A reception robot has a fixed arm that runs from its shoulder to the side of its screen. This part is the arm's visible shell.

Datum: the robot's middle plane, its wheel axle and the floor.
- The arm's inner side lies 192 mm from the middle plane and is closed by a flat 4 mm plate set into it.
- That plate carries a round shoulder pad, 76 mm across, centred 2 mm ahead of the axle and 1,088 mm up.
- It also carries a wrist block of 36 x 14 mm, centred 233 mm ahead and 973 mm up. Its long side leans 22 degrees from upright.
- Nothing may stand further out than the base, 253 mm from the middle plane.
- Visitors see it and may touch it, so no sharp edges. Allow a push of 30 N.
- 100 a year.

This is a light, hollow shape with one open side, and a hundred a year are needed. Vacuum-formed ABS with a wall of 2.5 mm suits it, painted afterwards. Forming stretches the sheet to about twice its area, from 347 to 680 cm², so it must start 5 mm thick to keep that wall on average. The bonded plate turns the open shell into a closed box, which resists a visitor's push.

The outline bends from a level forearm, 63 mm high at its front end, to an upper arm about 100 mm wide. That leaves a margin round the 76 mm pad. Corner radii run from 24 mm at the front to 90 mm under the elbow.

The shell is 46 mm deep, so it ends 238 mm from the middle plane, 15 mm inside the base. At the narrow front end this depth is near three quarters of the height, a deep draw. The walls therefore lean by 3 degrees, and the outer edge has a radius of 17 mm. Both help the sheet to stretch evenly and leave the mould, and the radius is kind to hands. The rim on the inner side needs a radius too: trimming leaves its outer corner sharp, at 87 degrees, and fingers reach it round the forearm. It is therefore rounded to 1 mm after trimming, before the paint.

The part in build123d (millimetres):

```python
"""Left arm."""

import functools
import math
from build123d import *

THIN_WALL = 2.5
ARM = [(-268, 1010, 24), (-268, 947, 24), (-60, 938, 90), (92, 1128, 45), (15, 1185, 45), (-118, 1028, 45)]  # y, z, corner radius
ARM_X, ARM_T, ARM_EDGE, ARM_RIM, ARM_DRAFT = 192, 46, 17, 1, 3


def rounded(corners):
    """A face through (x, y, radius) corners."""
    with BuildSketch() as s:
        Polygon(*[c[:2] for c in corners], align=None)
        for x, y, r in corners:
            if r:
                fillet(s.vertices().sort_by_distance((x, y, 0))[0], r)
    return s.sketch


LEFT = (1, 0, 0)


def arm_outline(grow):
    with BuildSketch() as s:
        add(rounded(ARM))
        offset(amount=grow)
    return s.sketch


def arm_body(wall, past=0):
    """The left arm, `wall` under its surface and `past` beyond its rim."""
    with BuildPart() as p:
        extrude(Plane.YZ.offset(ARM_X - past) * arm_outline(past * math.tan(math.radians(ARM_DRAFT)) - wall), ARM_T + past - wall, dir=LEFT, taper=ARM_DRAFT)
        fillet(p.faces().sort_by(Axis.X)[-1].edges(), ARM_EDGE - wall)
    return p.part


@functools.cache
def make_left_arm():
    with BuildPart() as p:
        add(arm_body(0))
        fillet(p.faces().sort_by(Axis.X)[0].edges(), ARM_RIM)  # the rim's outer corner, rounded after trimming: fingers reach it
        add(arm_body(THIN_WALL, 12), mode=Mode.SUBTRACT)
    return p.part


result = make_left_arm()
```
